Please design the foremost frame of the cage that holds a giant insect's soft skin in shape. It stands upright, square to the body's length.

Datum: the axis of a level 10 mm cross rod that will carry the frame and can be cut to any length. At this station the skin's outside is about 580 mm wide, and reaches 340 mm above the datum and 390 mm below it. Leave at least 25 mm for the skin all round. Five lengthwise rods of 6 mm will lie on the frame's outside: one at the top and two down each side. The skin is glued over them.

A gust presses on this station with about 40 N from the side. The cage gets knocked about before it is covered. It lives in damp air. We build 12 a year.

The frame follows the skin at a distance, so it is a closed loop: two half circles joined by straight sides 170 mm long, 480 mm wide and 650 mm high over the rod. It reaches 290 mm above the datum and 360 mm below it. That leaves about 50 mm for the skin at the sides and top, and 30 mm at the bottom.

The cross rod meets the straight sides, so its ends can be sawn square, at 468 mm, and welded to the loop's inner faces.

I use 6 mm rod, the size of the lengthwise rods, which brace it at the top and on both sides. S355 takes half as much again as mild steel before a knock leaves a bend. The rod is rolled to a 237 mm radius on its centre line, one setting for both arcs. Its ends meet halfway down one straight side with a 0.6 mm gap for the butt weld, away from the curves. Paint follows welding.

The part in OpenSCAD (millimetres):

```openscad
// Hoop 480x650, drawn flat: x across the body, y up. The origin is the loop's middle, 35 mm below the cross rod's axis.

$fn = 96;
ARC_STEPS = 180;    // along each half-circle

CAGE_ROD = 6;
BUTT_GAP = 0.6;
// over the rod
width = 480;
height = 650;

radius = (width - CAGE_ROD) / 2;
rise = (height - width) / 2;

// From the middle of one side round to it again; the ends are butt-welded.
// Each station is [angle, y of the arc's centre].
hoop_line = [
    [0, BUTT_GAP / 2],
    for (i = [0 : ARC_STEPS]) [180 * i / ARC_STEPS, rise],
    for (i = [0 : ARC_STEPS]) [180 + 180 * i / ARC_STEPS, -rise],
    [360, -BUTT_GAP / 2]
];

// A rod along the line.
module swept(line, d) {
    n = $fn;
    last = len(line) - 1;

    points = [
        for (s = line, j = [0 : n - 1])
            let (t = 360 * j / n, r = radius + d / 2 * cos(t))
            [r * cos(s[0]), s[1] + r * sin(s[0]), d / 2 * sin(t)]
    ];
    sides = [
        for (i = [0 : last - 1], j = [0 : n - 1])
            let (k = (j + 1) % n)
            [i * n + j, i * n + k, (i + 1) * n + k, (i + 1) * n + j]
    ];
    ends = [
        [for (j = [0 : n - 1]) n - 1 - j],
        [for (j = [0 : n - 1]) last * n + j]
    ];

    polyhedron(points, concat(sides, ends), convexity = 4);
}

swept(hoop_line, CAGE_ROD);
```
